Staff beside a robotic patient couch need an emergency stop button at its left edge, under the aluminium mount that carries the top. The button is a 22 mm panel type that reaches 34 mm behind its panel and has a nut 29 mm across; it must face sideways. From the housing's centre on the mount's underside, the mount ends 60 mm to the left and 33 mm to the front, four M4 threads 10 mm deep lie 48 mm apart lengthwise and 84 mm apart crosswise, and the lead leaves upwards through a 9 mm hole 33 mm inboard. It gets struck by hands and wiped with disinfectant, and we need 20 a year.

Twenty a year don't pay for a mould, and the shape has deep pockets, so I print it in black PA12 powder. It is a tray, open at the top, where the mount closes it and the lead goes up.

At 66 × 120 mm it ends flush with the mount's front and left edges. It is 56 mm deep with 3 mm walls, and its lower edges are rounded 5 mm for hands and wiping.

The button sits in a 22.3 mm hole in the left wall, 32 mm below the mount. Plain black would miss one thing there: the background of an emergency stop should be yellow, so that staff find it at once. So I have the whole outside of that wall, 66 × 56 mm, painted yellow, in two-part polyurethane over a primer for polyamide, which stands the disinfectant. The hole is masked meanwhile, so that the button still fits. Four 14 mm pillars stand under the threads and leave 34 mm between them, enough for the 29 mm nut. Each screw's head goes 48 mm up inside its pillar and clamps only the last 8 mm. An M4 × 16 then reaches 8 mm into the mount, and a blow on the button goes through the pillars.

CAD program (build123d, mm):

```python
"""Stop housing."""

from itertools import pairwise
from typing import NamedTuple
from build123d import *

LEAD = 0.8  # chamfer that leads into a seat
CLEARANCE = {3: 3.4, 4: 4.5, 5: 5.5, 6: 6.6, 8: 9, 10: 11, 12: 13.5, 16: 17.5, 20: 22}
COUNTERBORE = {4: 8, 5: 10, 6: 11, 8: 15, 10: 18, 12: 20, 16: 26}
CENTRE = [(0, 0)]
DOWN = (Align.CENTER, Align.CENTER, Align.MAX)


def below(z, x=0, y=0):
    return Plane((x, y, z), (1, 0, 0), (0, 0, -1))


def left(y, x=0, z=0):
    return Plane((x, y, z), (-1, 0, 0), (0, 1, 0))


def corners(length, width, x=0):
    return [(x + u * length / 2, v * width / 2) for u in (-1, 1) for v in (-1, 1)]


class Holes(NamedTuple):
    """Holes of one kind in a face."""
    face: Plane
    points: list
    d: float
    depth: float
    thread: float = 0
    thread_depth: float = 0
    pitch: float = 0
    head: float = 0
    head_depth: float = 0
    cone: float = 0
    reamed: bool = False


class Seat(NamedTuple):
    """A round recess in a face, with a lead-in; an island in its middle stays standing."""
    face: Plane
    d: float
    depth: float
    island: float = 0
    lead: float = LEAD


def clear(face, points, size, depth, sunk=0):
    return Holes(face, points, CLEARANCE[size], depth, head=COUNTERBORE[size] if sunk else 0, head_depth=sunk)


def machine(*cuts):
    """Cuts holes and seats into the part being built."""
    for cut in cuts:
        if isinstance(cut, Seat):
            r, inner, lead = cut.d / 2, cut.island / 2, cut.lead
            mouth = [(r, -lead), (r + lead, 0)] if lead else [(r, 0)]
            with Locations(cut.face):
                add(revolved([(inner, -cut.depth), (r, -cut.depth), *mouth, (inner, 0)]), mode=Mode.SUBTRACT)
            continue
        steps = [(d / 2, depth) for d, depth in ((cut.d, cut.depth), (cut.thread, cut.thread_depth), (cut.head, cut.head_depth)) if d]
        if len(steps) > 1 and steps[0][1] == steps[1][1]:
            del steps[0]
        wall = [(0, -cut.depth), *((r, -z) for k, (r, depth) in enumerate(steps) for z in (depth, steps[k + 1][1] if k + 1 < len(steps) else 0))]
        if cut.cone:
            wall[-1:] = [(steps[-1][0], steps[-1][0] - cut.cone / 2), (cut.cone / 2, 0), (cut.cone / 2, 1)]
        with Locations(cut.face), Locations(*cut.points):
            add(revolved([*wall, (0, wall[-1][1])]), mode=Mode.SUBTRACT)


def revolved(profile, blend=0):
    """The solid of a half section (radius, z) about z; blend rounds its corners off the axis."""
    with BuildPart() as solid:
        with BuildSketch(Plane.XZ) as section:
            Polygon(*(profile if area(profile) > 0 else profile[::-1]), align=None)
            if blend:
                fillet([v for v in section.vertices() if v.X > 0.01], blend)
        revolve(axis=Axis.Z)
    return solid.part


def area(outline):
    return sum(a[0] * b[1] - a[1] * b[0] for a, b in pairwise([*outline, outline[0]])) / 2


PRINT_WALL = 3
STOP_BOX = (66, 120, 56)
STOP_POINTS = corners(48, 84)
STOP_Z = -35


def printed_box(size, points, blend):
    """A tray that hangs under z = 0 on screws in deep pockets."""
    length, width, depth = size
    with BuildPart() as box:
        for wall, mode in ((0, Mode.ADD), (PRINT_WALL, Mode.SUBTRACT)):
            with BuildPart(mode=mode) as body:
                with BuildSketch():
                    RectangleRounded(length - 2 * wall, width - 2 * wall, blend + 4 - wall)
                extrude(amount=wall - depth)
                fillet(body.faces().sort_by(Axis.Z)[0].edges(), blend - wall)
        with Locations(*points):
            Cylinder(7, depth - 2, align=DOWN)
        machine(box_holes(size, points))
    return box.part


def box_holes(size, points):
    return clear(below(-size[2]), [(x, -y) for x, y in points], 4, size[2], size[2] - 8)


STOP_FACE = left(STOP_BOX[1] / 2, 0, STOP_Z + 3)  # this wall's outside is painted yellow, with the hole masked

with BuildPart() as housing:
    add(printed_box(STOP_BOX, STOP_POINTS, 5))
    machine(Holes(STOP_FACE, CENTRE, 22.3, PRINT_WALL))  # IEC 60947-5-1 panel hole

result = housing.part
```
